A 21-tooth pulley in a robot's roll drive needs a guide at each end, to keep its toothed belt from walking off.
- Pulley: 19.3 mm over the teeth. At each end of the teeth is a round seat, 16.56 mm across and 1 mm long.
- Belt: 3GT, 20 mm wide, on teeth 22 mm long. Its back runs at 21.8 mm diameter.
- At the lower end, a 20 mm washer closes the seat. At the upper end, a larger pulley starts 2.5 mm beyond the teeth.
- The guide turns with the pulley, at about 900 rpm, and must stay on without screws or glue.
- Quantity: 2,400 a year, two for each robot.

The guide is a thin ring pressed onto the pulley's seat. Its bore is 16.50 mm, so the interference is 0.06 mm. That stretches the ring by 0.06 / 16.5 = 0.36%, or about 260 MPa in aluminium. 6061-T6 yields near 276 MPa and would have almost nothing left for tolerances, so the ring is 7075-T6.

It is 1 mm thick, the length of the seat, so the washer can lie flat against the lower one. The outside is 25 mm, which stands 1.6 mm above the belt's back. On the belt's side, the face is bevelled from just outside the teeth to the rim, so a belt that drifts meets a slope and not a sharp edge. A small chamfer in the bore starts the press fit.

Bevel, bore and outside are all round, so the ring is turned and parted from bar, then tumbled.

CAD program (build123d, mm):

```python
"""Countershaft pulley flange."""

import math
from typing import NamedTuple
from build123d import *

BELT_PITCH = 3
PITCH_LINE = 0.38
RIM_T = 1
KEY_SUNK, KEY_ROOM = 0.6, 0.2  # square keys to DIN 6885 A: share in the shaft, room over them


class Pulley(NamedTuple):
    """Teeth and their width; diameters of bore, hub and flanges; size and length of the key."""
    teeth: int
    width: float
    bore: float
    hub: float = 0
    rim: float = 0
    key: float = 0
    key_l: float = 0

    @property
    def d(self):
        return round(self.teeth * BELT_PITCH / math.pi - 2 * PITCH_LINE, 2)

    @property
    def key_floor(self):
        return round(self.bore / 2 - KEY_SUNK * self.key, 2)

    @property
    def key_roof(self):
        return round(self.key_floor + self.key + KEY_ROOM, 2)


COUNTER_PINION = Pulley(21, 22, 10, 16.5, 25, 3, 16)


def half_section(outside, inside=()):
    """The half section of a turned piece from (diameter, z) along its outside and its bore."""
    inside = inside or [(0, outside[0][1]), (0, outside[-1][1])]
    with BuildSketch(Plane.XZ) as section:
        Polygon(*[(d / 2, z) for d, z in [*outside, *reversed(inside)]], align=None)
    return section.sketch


RIM_PROFILE = ([(COUNTER_PINION.d + 1, 0), (COUNTER_PINION.rim, RIM_T / 2), (COUNTER_PINION.rim, RIM_T)], [(COUNTER_PINION.hub + 0.4, 0), (COUNTER_PINION.hub, 0.2), (COUNTER_PINION.hub, RIM_T)])

with BuildPart() as rim:
    revolve(half_section(*RIM_PROFILE), Axis.Z)

result = rim.part
```
